- Top cover of a quadcopter drone. It shields the electronics and lets radio through. 500 a year.
- Datum: craft's centre, top face of the upper frame plate.
- It rests on four posts at x ±39, y ±36, 22.5 mm high, tapped M3.
- The lower plate's top face is 29.5 mm below the datum. Cover down to about there, outside plates 152 mm across.
- Wiring reaches 19 mm above the datum. In the nose, a 37 mm wide aerial holder stands 128 mm ahead of centre.
- Four arms leave at 45 degrees to the nose through hinges 31 mm wide that end 105 mm from centre. Each arm swings down 95 degrees.
- A 22 x 11 mm battery plug leaves straight back, its axis 15.5 mm below the datum. Its socket's panel ends 97 mm behind centre.
- The electronics need a flow of air.
- Outdoors in sun, -10 to +40 °C, dry.

The shell has to be light, stand sunlight and pass radio, so I mould it in ASA with a 1.6 mm wall. It is 235 mm long, 192 mm wide over the arm arches and 59 mm high.

Each arm gets an arch 37.5 mm wide that is open at its mouth and below, because the arm swings down. The arch therefore needs no moving flap. The battery plug passes a notch 25 mm wide, which leaves 1.5 mm on each side.

Air enters by two openings beside the nose and leaves by three slots in the tail's deck. Walls have 2 degrees of draft. The arch mouths and the notch lean 3 degrees, so the two mould halves can shut on each other there and no slides are needed.

Four wells sink the M3 heads, with 2 mm of plastic between head and post. Inside corners have a radius of 0.8 mm and the other side of the wall 2.4 mm, so the wall stays even. The nose's front edge is left sharp outside, and the wall grows to about 2.3 mm there. The lip round each arch's mouth is sharp too, and makes the wall 2.4 mm thick.

The part in FreeCAD (millimetres):

```python
"""Canopy. The nose points to -y. z counts from the ground: the datum, the upper frame plate's top face, lies at z = 332.5."""

import math
import FreeCAD as App
import Part
from FreeCAD import Vector


def sin(degrees):
    return math.sin(math.radians(degrees))


def cos(degrees):
    return math.cos(math.radians(degrees))


def tan(degrees):
    return math.tan(math.radians(degrees))


def corners(x, y):
    return [(x, y), (-x, y), (-x, -y), (x, -y)]


def turned(point, degrees):
    return (point[0] * cos(degrees) - point[1] * sin(degrees), point[0] * sin(degrees) + point[1] * cos(degrees))


ARM_ANGLES = (45, 135, 225, 315)  # rear left, rear right, front right, front left
M3_CLEAR = 3.4
SKIRT_Z, CANOPY_WALL, BOSS_WALL, DRAFT = 304, 1.6, 1, 2
CANOPY_FILLET = CANOPY_WALL / 2  # where two walls meet in an inside corner; their other side is rounded one wall more
SHUT_OFF = 3  # the lean of the collars' mouths and the plug's notch, where the mould's halves shut on each other
SPINE = [(-132, 33, 24, 329, 327, 327.5), (-128, 34, 24, 336.5, 334, 334.5), (-116, 36.5, 24, 346, 343, 344), (-93, 43, 25.5, 354, 350, 351.5), (-58, 52, 27.5, 359.5, 355, 357),
         (-12, 58.5, 28.5, 362.5, 357.5, 360), (38, 59, 29.5, 361.5, 356, 358.5), (80, 54, 30, 356, 350, 352), (102, 49.5, 30, 350, 341.5, 342.5)]
HULL = [(SKIRT_Z, 86.5, 93.5), (314, 85.8, 92.8), (330, 84.2, 91.2), (343, 78, 85), (349.5, 65, 70), (351.5, 52, 55)]
HULL_FULLNESS = 3.35
COLLAR_START, COLLAR_END, COLLAR_W, COLLAR_TOP, COLLAR_R, COLLAR_FALL = 80, 116, 37.5, 336, 11, 5.5
CANOPY_SCREWS, WELL_D, WELL_Z, CANOPY_SEAT_Z = corners(39, 36), 6.4, 357, 355
VENT, VENT_H = [(30, -113), (46, -116), (53, -92), (48, -78), (30, -84)], 5.5  # air inlet on each side of the nose
OUTLETS, OUTLET = [(x, 95) for x in (-16, 0, 16)], (12, 3.6)  # warm air leaves by the tail's deck, over the battery socket's panel
PLUG_GATE, PLUG_GATE_R = (25, 324.5), 2.5  # width and top of the notch in the tail that the battery's plug goes through
SEAM, SEAM_R, SEAM_DEPTH = [(-25, -51), (-13, -54), (0, -55), (13, -54), (25, -51)], 0.7, 0.4
SIDE_SEAMS = [(59, 61.5, 65, 69, 71.5), (77, 80, 86, 92, 96, 98)]  # over the ridge and down the shoulder, along each front arm's bearing
NOSE_STEPS, NOSE_STEP = [(331, 28), (326, 29), (321, 30), (316, 31)], 0.4  # top and half width of each step
LIP_L, LIP_PROUD, HEM_X, HEM_R, HEM_H = 4, 0.8, 107, 3.5, 5  # the lip round each collar's mouth, and the two round feet behind it


def draft_pin(d, length, draft=DRAFT):
    """A pin that stands on z = 0 and widens upward."""
    return Part.makeCone(d / 2, d / 2 + length * tan(draft), length)


def polygon(points):
    return Part.makePolygon([*points, points[0]])


def bezier(*points):
    curve = Part.BezierCurve()
    curve.setPoles([Vector(*point) for point in points])
    return curve.toShape()


def rounded_prism(points, radius, length):
    """A prism along z. The corners at the top of its outline are rounded."""
    prism = Part.Face(polygon([Vector(x, y, 0) for x, y in points])).extrude(Vector(0, 0, length))
    top = max(y for x, y in points)
    edges = [e for e in prism.Edges if abs(e.CenterOfMass.z - length / 2) < 0.01 and e.CenterOfMass.y > top - 0.01]
    return prism.makeFillet(radius, edges)


def tapered(points, z, height, taper):
    """A prism that narrows upward, from a convex, counterclockwise outline."""
    base = [Vector(x, y, z) for x, y in points]
    top = []
    for before, here, after in zip(base[-1:] + base[:-1], base, base[1:] + base[:1]):
        a, b = (here - before).normalize(), (after - here).normalize()
        top.append(here + (b - a) * (height * tan(taper) / a.cross(b).Length) + Vector(0, 0, height))
    return Part.makeLoft([polygon(base), polygon(top)], True, True)


def trimmed(shape, point, direction):
    """The shape without what lies beyond the plane through the point, on the side that the direction points to."""
    block = Part.makeBox(400, 400, 400, Vector(-200, -200, 0))
    place = App.Placement(point, App.Rotation(Vector(0, 0, 1), direction))
    return shape.cut(block.transformed(place.toMatrix())).Solids[0]


def joined(body, others):
    return body.fuse(others).removeSplitter().Solids[0]


def on_arms(shapes):
    return [shape.rotated(Vector(0, 0, 0), Vector(0, 0, 1), angle) for angle in ARM_ANGLES for shape in shapes]


def spine_section(row, slope, wall):
    y, outer, inner, ridge, crease, deck = row
    drop = wall * math.hypot(1, slope)
    outer, inner, ridge, crease, deck = outer - wall * 1.05, inner + wall * 0.3, ridge - drop, crease - drop, deck - drop
    foot, width = SKIRT_Z - 2, outer - inner
    eave = ridge - 0.48 * width
    side = outer - (eave - foot) * tan(DRAFT)
    crest = inner + 0.4 * (side - inner)
    bottom = Part.makeLine(Vector(-outer, y, foot), Vector(outer, y, foot))
    top = bezier((inner, y, crease), (0, y, 2 * deck - crease), (-inner, y, crease))
    left, right = [
        [Part.makeLine(Vector(s * outer, y, foot), Vector(s * side, y, eave)),
         bezier((s * side, y, eave), (s * (side - 0.02 * width), y, ridge - 0.15 * width), (s * (crest + 0.33 * width), y, ridge), (s * crest, y, ridge)),
         bezier((s * crest, y, ridge), (s * (crest - 0.2 * width), y, ridge), (s * (inner + 0.08 * width), y, (ridge + crease) / 2), (s * inner, y, crease))]
        for s in (1, -1)]
    return Part.Wire([bottom, *left, top, *reversed(right)])


def neighbours(rows):
    return [(rows[max(k - 1, 0)], rows[min(k + 1, len(rows) - 1)]) for k in range(len(rows))]


def spine(wall):
    """The deck and its two ridges, from nose to tail; with a wall, the room inside."""
    nose, tail, foot, rise = SPINE[0][0] + 0.2 + wall, SPINE[-1][0] - 0.2 - wall, SKIRT_Z - bool(wall), 70
    sections = [spine_section(row, (b[5] - a[5]) / (b[0] - a[0]), wall) for row, (a, b) in zip(SPINE, neighbours(SPINE))]
    body = Part.makeLoft(sections, True, False, False, 8)
    outline = [(nose, foot), (tail, foot), (tail - rise * tan(DRAFT), foot + rise), (nose + rise * tan(DRAFT), foot + rise)]
    ends = Part.Face(polygon([Vector(-rise, y, z) for y, z in outline])).extrude(Vector(2 * rise, 0, 0))
    return body.common(ends).Solids[0]


def hull(wall):
    """The shoulders, lofted upward through rounded squares."""
    rings = []
    for (z, wide, long), (a, b) in zip(HULL, neighbours(HULL)):
        lean = math.atan2(a[1] - b[1], b[0] - a[0])
        z, inset = z - (wall * math.sin(lean) if z > SKIRT_Z else bool(wall)), wall * math.cos(lean)
        reach = {t: (abs(cos(t)) ** HULL_FULLNESS + abs(sin(t)) ** HULL_FULLNESS) ** (-1 / HULL_FULLNESS) for t in range(-90, 270, 15)}
        points = [Vector((wide - inset) * r * cos(t), (long - inset) * r * sin(t), z) for t, r in reach.items()]
        ring = Part.BSplineCurve()
        ring.interpolate(Points=points, PeriodicFlag=True, Parameters=[float(k) for k in range(len(points) + 1)])
        rings.append(Part.Wire([ring.toShape()]))
    return Part.makeLoft(rings, True, False, False, 8)


def collar(wall, past):
    """The arch over an arm root. It is open below, where the arm swings out."""
    foot, half, high = SKIRT_Z - (wall > 0), COLLAR_W / 2 - wall, COLLAR_TOP - SKIRT_Z + 2
    lean = (high - wall - 2) * tan(DRAFT)
    profile = [(-half, -high), (half, -high), (half - lean, -wall), (lean - half, -wall)]
    arch = rounded_prism(profile, COLLAR_R - wall, COLLAR_END - COLLAR_START + 10)
    turn = App.Rotation(Vector(0, 1, 0), COLLAR_FALL) * App.Rotation(Vector(1, 1, 1), 120)
    arch = arch.transformed(App.Placement(Vector(COLLAR_START, 0, COLLAR_TOP), turn).toMatrix())
    arch = trimmed(arch, Vector(0, 0, foot), Vector(0, 0, -1))
    return trimmed(arch, Vector(COLLAR_END + past, 0, SKIRT_Z), Vector(cos(SHUT_OFF), 0, sin(SHUT_OFF)))


def collar_trim(wall, past):
    """The collar's lip and its feet."""
    foot = SKIRT_Z - bool(wall)
    trim = [Part.makeCone(HEM_R - wall, HEM_R - wall - 0.5, SKIRT_Z + HEM_H - wall - foot, Vector(HEM_X, y, foot))
            for y in (COLLAR_W / 2 - 1, 1 - COLLAR_W / 2)]
    if not wall:
        trim.append(trimmed(collar(-LIP_PROUD, past), Vector(COLLAR_END - LIP_L - 2, 0, SKIRT_Z), Vector(-cos(DRAFT), 0, sin(DRAFT))))
    return trim


def nose_steps(wall):
    foot = SKIRT_Z - bool(wall)
    steps = []
    for k, (top, half) in enumerate(NOSE_STEPS, 1):
        x, y = half - wall, SPINE[0][0] + 0.2 + wall - k * NOSE_STEP
        steps.append(tapered([(-x, y), (x, y), (x, y + 8), (-x, y + 8)], foot, top - wall - foot, DRAFT))
    return steps


def valleys(part):
    """The edges along which two faces meet in an inside corner."""
    normals = {}
    for face in part.Faces:
        surface = face.Surface
        for edge in face.Edges:
            if edge.Degenerated:
                continue
            middle = edge.valueAt((edge.FirstParameter + edge.LastParameter) / 2)
            normals.setdefault(edge.hashCode(), (edge, []))[1].append(face.normalAt(*surface.parameter(middle)))
    edges = []
    for edge, pair in normals.values():
        along = edge.tangentAt((edge.FirstParameter + edge.LastParameter) / 2)
        if edge.Orientation == "Reversed":
            along = along * -1
        if pair[0].cross(pair[-1]).dot(along) < -sin(20):
            edges.append(edge)
    return edges


def canopy_body(wall=0, past=0):
    body = joined(hull(wall), [spine(wall)])
    body = body.makeFillet(CANOPY_FILLET + wall, valleys(body))
    body = joined(body, on_arms([collar(wall, past)]))
    body = body.makeFillet(CANOPY_FILLET + wall, valleys(body))
    nose, *_, tail = sorted([face for face in body.Faces if isinstance(face.Surface, Part.Plane)], key=lambda face: face.CenterOfMass.y)
    ends = tail.Edges + nose.Edges if wall else tail.Edges
    body = body.makeFillet(CANOPY_FILLET + CANOPY_WALL - wall, [edge for edge in ends if edge.CenterOfMass.z > SKIRT_Z + 1])
    body = joined(body, nose_steps(wall))
    return joined(body, on_arms(collar_trim(wall, past)))


def canopy_bosses():
    return [draft_pin(WELL_D + 2 * BOSS_WALL, 10).translated(Vector(x, y, CANOPY_SEAT_Z)) for x, y in CANOPY_SCREWS]


def skin_point(skin, x, y):
    """The highest point of the skin's faces at x, y, and the normal there."""
    line = Part.Line(Vector(x, y, 400), Vector(x, y, SKIRT_Z))
    hits = []
    for face, surface in skin:
        for point in line.intersectCS(surface)[0]:
            hit = Vector(point.X, point.Y, point.Z)
            u, v = surface.parameter(hit)
            if face.isPartOfDomain(u, v):
                hits.append((hit, face.normalAt(u, v)))
    return max(hits, key=lambda hit: hit[0].z)


def seam(skin, points, fades=False):
    """A round groove in the canopy's skin, under the points."""
    centres = []
    for k, (x, y) in enumerate(points):
        depth = -0.1 if fades and k in (0, len(points) - 1) else SEAM_DEPTH
        point, normal = skin_point(skin, x, y)
        centres.append(point + normal * (SEAM_R - depth))
    curve = Part.BSplineCurve()
    curve.interpolate(centres)
    path = curve.toShape()
    start = path.FirstParameter
    circle = Part.makeCircle(SEAM_R, path.valueAt(start), path.tangentAt(start))
    return Part.Wire([path]).makePipeShell([Part.Wire([circle])], True, False)


def canopy_marks(body):
    """The screw wells and the seams."""
    well = Part.makeCylinder(M3_CLEAR / 2, WELL_Z - CANOPY_SEAT_Z, Vector(0, 0, CANOPY_SEAT_Z))
    well = well.fuse(draft_pin(WELL_D, 8).translated(Vector(0, 0, WELL_Z)))
    skin = [(face, face.Surface) for face in body.Faces if face.Area > 20]  # the seams keep clear of the small faces
    sides = [seam(skin, [turned((r, 0), angle) for r in reaches], fades=True) for angle in ARM_ANGLES[2:] for reaches in SIDE_SEAMS]
    return [*(well.translated(Vector(x, y, 0)) for x, y in CANOPY_SCREWS), seam(skin, SEAM), *sides]


def canopy_notches():
    """The air inlets and the notch for the battery's plug. Each reaches out past the skirt, and leans on every side."""
    tail, half, top = SPINE[-1][0], PLUG_GATE[0] / 2, PLUG_GATE[1]
    foot = half + (top - SKIRT_Z + 1) * tan(SHUT_OFF)
    gate = rounded_prism([(-foot, SKIRT_Z - 1), (foot, SKIRT_Z - 1), (half, top), (-half, top)], PLUG_GATE_R, 6 * CANOPY_WALL)
    place = App.Placement(Vector(0, tail + 3 * CANOPY_WALL, 0), App.Rotation(Vector(1, 0, 0), 90))
    gate = trimmed(gate.transformed(place.toMatrix()), Vector(0, tail, top), Vector(0, cos(SHUT_OFF), sin(SHUT_OFF)))
    vent = tapered(VENT, SKIRT_Z - 1, VENT_H + 1, 10)
    return [gate, vent, vent.mirror(Vector(0, 0, 0), Vector(1, 0, 0))]


def slot(x, y, z, half, r):
    """The outline of a slot along x, with its round ends centred half each way."""
    a, b = x - half, x + half
    return Part.Wire([
        Part.makeLine(Vector(a, y - r, z), Vector(b, y - r, z)),
        Part.Arc(Vector(b, y - r, z), Vector(b + r, y, z), Vector(b, y + r, z)).toShape(),
        Part.makeLine(Vector(b, y + r, z), Vector(a, y + r, z)),
        Part.Arc(Vector(a, y + r, z), Vector(a - r, y, z), Vector(a, y - r, z)).toShape(),
    ])


def canopy_outlets():
    length, width = OUTLET
    half, r, height = (length - width) / 2, width / 2, 15
    return [Part.makeLoft([slot(x, y, COLLAR_TOP, half, r), slot(x, y, COLLAR_TOP + height, half, r - height * tan(DRAFT))], True, True)
            for x, y in OUTLETS]


def make_canopy():
    room = canopy_body(CANOPY_WALL, 2).cut(canopy_bosses())
    body = canopy_body()
    canopy = body.cut(room)
    canopy = canopy.cut(canopy_notches() + canopy_outlets())
    return canopy.cut(canopy_marks(body))


result = make_canopy()
Part.show(result)
```
